A phone leans back in a wooden desk stand, and its lower edge could slide forward off the base. This part stops it.

- The base is an 18 mm pine board, 190 wide, with its grain front to back. Its front corners have a 2 mm radius. It moves 1 to 2 mm in width over a year of heated and damp rooms.
- Measured back from the base's front edge, the eased rim of a cable hole begins at 17 mm and the phone's backrest at 37 mm.
- Cased phones are 9 to 15 mm thick. A fingertip should fit in front of them, and the bottom of the screen should stay within reach.
- A hand may push forwards with 50 N, even at one end.
- It should look like one piece with the base, and cost next to nothing: 2,000 a year are needed.

A plain pine strip does this, ripped from offcuts of the same board so that the colour matches. It is 8 mm thick, which leaves a 29 mm channel: 15 for the thickest phone and about 14 for a finger. A height of 10 mm catches the phone's edge and leaves the screen free.

I glue it along its whole length. Screws or pins would stand about 4 mm from the base's end grain and could split it. With square lower edges, the flat underneath is the full 8 mm wide, about 1,500 mm² in all, so 50 N gives a mean shear of only 0.03 MPa. A push at the end peels the glue harder, and needs a test.

The section is constant, so saw and planer make it by the metre. The ends are then trimmed to the base's outline, round corners included.

Only the upper edges are rounded, to 1 mm. The lower ones stay square for the one-piece look: the same radius there would leave a groove 1 mm deep along the front seam, and narrow the flat underneath from 8 to 6 mm.

The weak spot is the grain, which crosses the base's. Seasonal movement may open the seam's ends, so samples should go through a damp and dry cycle.

CAD program (CadQuery, mm):

```python
"""Lip."""

import cadquery as cq

BASE_L, BASE_W = 245, 190
BASE_CORNER_R = 2
LIP_T, LIP_H, LIP_R = 8, 10, 1


def base_outline():
    return (
        cq.Sketch()
        .push([(BASE_L / 2, 0)])
        .rect(BASE_L, BASE_W)
        .reset()
        .vertices()
        .fillet(BASE_CORNER_R)
        .reset()
    )


lip = (
    cq.Workplane("XY")
    .box(LIP_T, BASE_W, LIP_H, centered=(False, True, False))
    .edges("|Y and >Z")  # the lower edges stay square, so that the seam has no groove
    .fillet(LIP_R)
)
# The ends are flush with the base's corners
lip = lip.intersect(cq.Workplane("XY").placeSketch(base_outline()).extrude(LIP_H))

result = lip
```
